- Presses two 0.1 mm metal foils onto a valve seat, and lets them rise again.
- Heights are from the foils' upper surface at the centre, valve shut.
- The foils, of nickel alloy C-22, are free over 19 mm and heat-set to a dome that rises 0.65 mm towards the button. The seat ring beneath them is 5.6 to 7.8 mm across, dished to suit a 50 mm spherical radius.
- It slides in a 12.8 mm bore that starts at 0.6 mm; travel 0.55 mm.
- The outer edge of a disc spring, 12.5 mm across, bears on it at 2.8 mm with 420 N.
- It must not kink or scratch the foils in 5,000 cycles.
- Outside the gas, -10 to 80 °C. Yearly need: 6,000.

The foils decide the face. It is convex with a 50 mm radius, matching the dished seat, so a 0.1 mm foil bends evenly: from its free dome, which has a radius of about 70 mm and curves against the face, and bending in two directions with a Poisson's ratio of 0.3, that takes about 206,000 x 0.05 x (1/50 + 1/70)/(1 - 0.3) = 504 MPa at its surface. Annealed C-22 yields at about 400 MPa, so the foils must be cold-rolled and still hard after the dome is set. A flat face would bend the foil sharply at its rim.

The outside is 12.75 mm, for 0.05 mm of play in the bore. The face has risen 0.4 mm by the time it reaches the edge, and the straight side above it is guided over about 2 mm when shut.

The top is flat, 2.8 mm up, and wide enough to carry the whole outer edge of the disc spring. A 0.1 mm chamfer keeps the top edge from catching in the bore.

It is turned on both ends from 304 and polished, because any turning mark on the face would work into the foil. The load is low for a solid disc, so plain 304 will do.

The model, in OpenSCAD:

```openscad
// Button.

$fn = 96;

FIT = 0.05;
BUTTON_D = 12.8;
BUTTON_H = 2.8;
BUTTON_R = 50;  // the convex face bends the foil without a kink
BUTTON_EDGE = 0.1;

radius = (BUTTON_D - FIT) / 2;
rim = [radius, radius^2 / (2 * BUTTON_R)];

// arc from the centre of the face, where it is level, to the rim
arc_r = (rim[0]^2 + rim[1]^2) / (2 * rim[1]);
arc_angle = asin(rim[0] / arc_r);
arc_steps = 24;

module button() {
    rotate_extrude()
        polygon(concat(
            [for (i = [0 : arc_steps - 1])
                let (a = arc_angle * i / arc_steps)
                [arc_r * sin(a), arc_r * (1 - cos(a))]],
            [
                rim,
                [radius, BUTTON_H - BUTTON_EDGE],
                [radius - BUTTON_EDGE, BUTTON_H],
                [0, BUTTON_H]
            ]
        ));
}

button();
```
